Each end of a servo rotor's core is closed by a plate, from which metal is drilled to balance the rotor. Both ends use the same piece.

- Shaft: ground seat of 34.05 ±0.006 mm. The plate comes on from the rear and must stay tight without a key, cold and at 120 °C.
- Space at the front end: 4 mm between the shaft's collar and the core.
- Magnets: they lie on the core from 60 mm diameter outward. The plate must not reach them.
- Speed: 3000 rpm.
- Needed: 24,000 a year.

A flat ring at this volume is blanked from S235 sheet, and only the bore is turned. The gap at the collar sets the thickness at 4 mm. The outside is 58 mm, which stays 1 mm below the magnets all round and keeps the drilled metal far out.

Steel is chosen for the fit. The bore is 34 mm, so interference is 0.05 mm, and about 0.03 at the limit sizes. An aluminium plate would outgrow the shaft by 34 x 11e-6 x 100 = 0.037 mm at 120 °C and could come loose; steel grows as the shaft does. Heated to 250 °C, the bore opens by about 0.09 mm and drops over the seat.

One edge of the bore has a 0.5 mm chamfer, which leads the plate on.

The model, in CadQuery:

```python
"""Balance plate."""

import cadquery as cq

CORE_BORE = 34
BALANCE_D, BALANCE_T, BALANCE_CHAMFER = 58, 4, 0.5  # steel that grows as the shaft does; it ends below the magnets


def make_ring(bore, d, height):
    """A plain ring, from z = 0 upward."""
    return cq.Workplane("XY").circle(d / 2).circle(bore / 2).extrude(height)


plate = (
    make_ring(CORE_BORE, BALANCE_D, BALANCE_T)
    .faces("<Z")
    .edges(cq.selectors.RadiusNthSelector(0))
    .chamfer(BALANCE_CHAMFER)
)

result = plate
```
